Fingers tune a table radio with this knob, over about three turns. Its shaft is solid brass, 5.98 to 6.00 mm over a straight knurl on the last 6 mm, with the final 2 mm tapering to 5.8. The tip stands 6.4 mm in front of the case's face, in the middle of a recess 20.6 mm across and 1.5 mm deep; another knob sits 29 mm to one side. The drive behind it slips at about 14 N mm, so apart from the drag of the shaft's bearing the knob never has to pass on more than that. An assembler pushes it on by hand, with a circuit board behind the shaft that mustn't be bent much, and a 15 N pull shouldn't take it off. It has to look like polished metal, and 50,000 are used a year.

The shaft can't give, so the knob must. In moulded ABS a closed hub with a 5.875 mm bore would be stretched 0.125 / 5.875 = 2.1% round the bore, and 2.6% at the tight limit of 5.85, past what ABS stands. A slit 1.2 mm wide therefore cuts the hub into two jaws that bend open. It runs 10.9 mm deep, past the hub's root, and its end is rounded by 0.5 mm. The shaft's tapered tip lies near the jaws' stiff roots and doesn't force them.

The outside is a hollow fluted shell, 19.4 mm over the skirt and 13 high, chrome plated. The hub is masked from plating, which would stiffen the jaws and change the bore.

Grip against pull is the weak spot. On the thinnest shaft a bore of 5.93 mm would spread the jaws by only 0.05 mm and hold an estimated 10 N, short of the 15 N asked. A bore under 5.85 mm would push harder on the board, so that is the tight limit, and the loose one is 5.90. This is a fine tolerance for moulded ABS: the bore is drawn at 5.875 and the mould's core pin is ground to suit. The thinnest shaft then spreads the jaws by at least 0.08 mm, and the knob holds about 10 × 0.08 / 0.05 = 16 N, with little to spare. At mid tolerance it holds about 10 × 0.115 / 0.05 = 23 N.

The model, in CadQuery:

```python
"""Tuning knob. Its shaft is solid, so its hub is slit into two jaws that spring, and it goes on by hand.
z = 0 is the knob's open end, 1 mm behind the case's face, and z runs toward the front."""

from math import radians, tan
import cadquery as cq

KNOB_BASE = 1
SKIRT_D, SKIRT_H, GRIP_D, GRIP_H, KNOB_H, GRIP_DRAFT = 19.4, 3.5, 17.8, 11, 13, 3
FLUTES = 16
FLUTE_R = 1.9
FLUTE_DEEP = 0.6
SHAFT_D = 6
KNOB_HUB_D, KNOB_CEILING, KNOB_LEAD_IN, GRIP_FIT = 9, 10.2, 1.3, 0.125  # the bore is moulded between 5.85 and 5.90
SLIT_L, SLIT_W, SLIT_DEEP, SLIT_R = 11, 1.2, KNOB_CEILING + 0.7, 0.5  # across the tuning knob's hub
BOARD_FRONT = 12
BOARD_T = 1.6
BOARD_BACK = BOARD_FRONT + BOARD_T
CONTROL_L = 20
KNOB_BORE_L = KNOB_BASE + CONTROL_L - BOARD_BACK


def slope(angle):
    return tan(radians(angle))


def turned(points):
    """A solid turned about z from (radius, height) points."""
    return cq.Workplane("XZ").polyline(points).close().revolve(360, (0, 0, 0), (0, 1, 0))


def plain_knob():
    """A fluted shell, and a hub that is pushed on the shaft."""
    top_r = GRIP_D / 2 - (GRIP_H - SKIRT_H) * slope(GRIP_DRAFT)
    dome_h = KNOB_H - GRIP_H
    dome_r = (top_r**2 + dome_h**2) / (2 * dome_h)
    knob = (
        cq.Workplane("XZ")
        .moveTo(0, KNOB_H)
        .lineTo(0, 0)
        .lineTo(SKIRT_D / 2, 0)
        .lineTo(SKIRT_D / 2 - 0.05, SKIRT_H - 1)
        .radiusArc((GRIP_D / 2, SKIRT_H), -1.3)
        .lineTo(top_r, GRIP_H)
        .radiusArc((0, KNOB_H), -dome_r)
        .close()
        .revolve(360, (0, 0, 0), (0, 1, 0))
    )

    flute = (
        cq.Workplane("XY")
        .circle(FLUTE_R)
        .extrude(KNOB_H)
        .rotate((0, 0, 0), (0, 1, 0), -GRIP_DRAFT)
        .translate((0, 0, SKIRT_H + 0.1))
        .val()
    )
    flutes = (
        cq.Workplane("XY")
        .polarArray(GRIP_D / 2 + FLUTE_R - FLUTE_DEEP, 0, 360, FLUTES)
        .eachpoint(lambda loc: flute.moved(loc))
    )

    core_r = GRIP_D / 2 - 2
    core = turned([  # cored out round the hub
        (KNOB_HUB_D / 2, 0),
        (core_r, 0),
        (core_r - KNOB_CEILING * slope(GRIP_DRAFT), KNOB_CEILING),
        (KNOB_HUB_D / 2 + KNOB_CEILING * slope(0.6), KNOB_CEILING),
    ])

    bore_r = (SHAFT_D - GRIP_FIT) / 2
    bore = turned([
        (0, 0),
        (SHAFT_D / 2 + 0.3, 0),
        (bore_r, KNOB_LEAD_IN),
        (bore_r, KNOB_BORE_L),
        (SHAFT_D / 2 - 0.9, KNOB_BORE_L),  # the shaft ends on this step
        (SHAFT_D / 2 - 1, KNOB_BORE_L + 2.6),
        (0, KNOB_BORE_L + 2.6),
    ])
    return knob.cut(flutes).cut(core).cut(bore)


slit_draft = 2 * SLIT_DEEP * slope(0.5)
slit = (
    cq.Workplane("XY")
    .rect(SLIT_L + slit_draft, SLIT_W + slit_draft)
    .extrude(SLIT_DEEP, taper=0.5)
    .faces(">Z")
    .edges("|X")
    .fillet(SLIT_R)
)

result = plain_knob().cut(slit)
```
